- Hangs a spray pump under a drone's body plate, just ahead of the tank.
- Datum: the plate's underside, on the pump's centreline, at the tank's front wall. Distances run forward and down.
- Pump: four M4 threads at ±28 mm, 60.1 and 94.1 mm down. Its mounting face is 6.9 mm forward, and its top 8.1 mm below the plate.
- Plate: two M4 screws from above, ±16 mm, 17 mm forward. The pump's cable and plug pass a 17 mm hole, 22 mm forward.
- A cover's boss, 9.6 mm across, hangs down 36 mm to one side, 22 mm forward.
- On the other side, four hoses rise through a slot in the plate. It is 10 mm wide, starts 24 mm out and is centred 12.5 mm forward.
- Pump and fittings weigh 0.43 kg, centred 32 mm forward. Hard landings triple that.
- Pesticide drips.
- 100 a year.

One bend joins the two faces that matter: a flange under the plate and an upright behind the pump. Laser-cut 5052-H32 bends without cracking; I use 1.9 mm with a 2 mm inside radius.

The upright's back stands 5 mm ahead of the tank, so the pump's screw heads fit between. It is 68 mm wide at the pump's feet. From 45 mm down it narrows upward to 46 mm, and the flange keeps that width. A 68 mm flange would run into the cover's boss on one side and the hoses on the other.

There is no room for a spanner above the pump, so the flange has 5.41 mm holes for clinch nuts. An 18 mm hole passes the plug.

In a hard landing the load is 12.7 N. Across the screw holes, where about 20 mm of width is left, the flange sees some 16 MPa.

CAD program (build123d, mm):

```python
"""Pump bracket."""

from functools import cache
from build123d import *

AXIS_Z = 404  # height in the drone, midway between its upper and lower body plates
GAP = 40  # between those two plates; the bracket hangs under the lower one
BELLY_T = CORNER_T = 1.9
BELLY_Z = AXIS_Z - GAP / 2 - BELLY_T
M4_CLEAR = 4.5
PASSAGE_D = 17
PUMP_X = -14
PUMP_FEET = 56
PUMP_SCREWS_Z = (288, 322)
BRACKET_T, BRACKET_R, BRACKET_Y, BRACKET_W, BRACKET_NECK, BRACKET_L, BRACKET_FLANGE = 1.9, 2, -157, 68, 46, 102, 30
BRACKET_SHOULDER, BRACKET_SCREWS = 45, (32, -169)
PUMP_LEAD, CLINCH_HOLE = (-14, -174), 5.41  # the pump's plug passes its hole


def holes(diameter, spots):
    """Round faces at the spots, to add to a sketch or to extrude."""
    return [Pos(x, y) * Face(Wire.make_circle(diameter / 2)) for x, y in spots]


BRACKET_HOLES = [(PUMP_X + side * BRACKET_SCREWS[0] / 2, BRACKET_SCREWS[1]) for side in (1, -1)]
BRACKET_FEET = [(side * PUMP_FEET / 2, z - BELLY_Z) for side in (1, -1) for z in PUMP_SCREWS_Z]


@cache
def make_pump_bracket():
    """The flange lies under z = 0 toward -Y, which is forward. y = 0 is the upright's back, 5 mm ahead of the tank's front wall."""
    bend = BRACKET_R + BRACKET_T
    with BuildPart() as part:
        with BuildSketch(Plane.YZ) as side:
            Polygon((0, 0), (-BRACKET_FLANGE, 0), (-BRACKET_FLANGE, -BRACKET_T), (-BRACKET_T, -BRACKET_T), (-BRACKET_T, -BRACKET_L), (0, -BRACKET_L), align=None)
            fillet(side.vertices().sort_by_distance((0, 0))[0], bend)
            fillet(side.vertices().sort_by_distance((-BRACKET_T, -BRACKET_T))[0], BRACKET_R)
        extrude(amount=BRACKET_NECK / 2, both=True)
        with BuildSketch(Plane.XZ), Locations((0, -(BRACKET_SHOULDER + BRACKET_L) / 2)):
            Rectangle(BRACKET_W, BRACKET_L - BRACKET_SHOULDER)
        extrude(amount=BRACKET_T)
        extrude([Plane.XZ * hole for hole in holes(M4_CLEAR, BRACKET_FEET)], amount=BRACKET_T, mode=Mode.SUBTRACT)
        extrude(holes(CLINCH_HOLE, [(x - PUMP_X, y - BRACKET_Y) for x, y in BRACKET_HOLES]) + holes(PASSAGE_D + 1, [(0, PUMP_LEAD[1] - BRACKET_Y)]), amount=-BRACKET_T, mode=Mode.SUBTRACT)
    return part.part


result = make_pump_bracket()
```
